A tool drawer's steel front ends at the top in a lip that the user hooks with the fingertips. The lip's lower edge is cut sheet and needs a smooth, hard-wearing cover that also marks where to pull.

The front is 906 mm long, of 0.8 mm sheet with 80 µm of powder on each face. From the end of its top bend the lip runs 14 mm straight, outward and down, 40 degrees from the vertical. The bend's inside radius is 1 mm. The space behind the lip is tight, so take as little of it as you can.

A pull is 10 to 30 N, spread over a few fingers, many times a day with oily hands. The cover goes on after the front has been through the oven and must not damage its coating. 20,000 a year.

A constant section along a straight edge suits an extrusion: aluminium 6063-T6, sawn to 906 mm and anodised, which resists wear and oil and needs no paint.

The section is a J with an even 1 mm wall. Its long side covers the outside of the lip from the end of the bend to the edge. It then turns round the cut edge and ends in a 3 mm hook behind, just enough to hold on while taking little of the finger space.

The slot is 1.2 mm wide for the 0.8 mm sheet, 0.2 mm of room on each face. Powder takes 0.08 mm of that, and the remaining 0.12 mm holds acrylic adhesive. The strip is pushed on over the edge, so nothing is crimped against the paint. In use the fingers press the hook against the lip, and the adhesive keeps the strip from sliding off the edge.

CAD program (CadQuery, mm):

```python
"""Pull strip. A J section that covers the front's lip and is pushed on over its edge.

The origin is on the back face of the drawer front, at mid-length and at the foot of its flat, which runs 47 mm up
to the top bend. z points up and -y towards the user.
"""

import math

import cadquery as cq

DRAWER_T = 0.8
BEND_R = 1
FRONT_L = 906
FRONT_FLAT = 47
LIP_ANGLE = 140
LIP = 14
PULL_T, PULL_HOOK, PULL_GAP = 1, 3, 0.2  # the gap on each side of the lip takes the powder and the adhesive

fold = BEND_R + DRAWER_T
lip_angle = math.radians(LIP_ANGLE)
reach = fold + PULL_GAP + PULL_T / 2
fold_end = (0, -fold + reach * math.cos(lip_angle), FRONT_FLAT + reach * math.sin(lip_angle))

# Section plane: x runs down the lip from the fold, y points to the hook's side
section = cq.Plane(
    origin=fold_end,
    xDir=(0, -math.sin(lip_angle), math.cos(lip_angle)),
    normal=(1, 0, 0),
)

flat = LIP - DRAWER_T / 2
r_in = DRAWER_T / 2 + PULL_GAP  # inside radius of the bend
r_out = r_in + PULL_T
mid = r_in + PULL_T / 2  # height of the bend's centre above the middle line

result = (
    cq.Workplane(section)
    .moveTo(0, mid - r_out)
    .lineTo(flat, mid - r_out)
    .threePointArc((flat + r_out, mid), (flat, mid + r_out))
    .lineTo(flat - PULL_HOOK, mid + r_out)
    .lineTo(flat - PULL_HOOK, mid + r_in)
    .lineTo(flat, mid + r_in)
    .threePointArc((flat + r_in, mid), (flat, mid - r_in))
    .lineTo(0, mid - r_in)
    .close()
    .extrude(FRONT_L / 2, both=True)
)
```
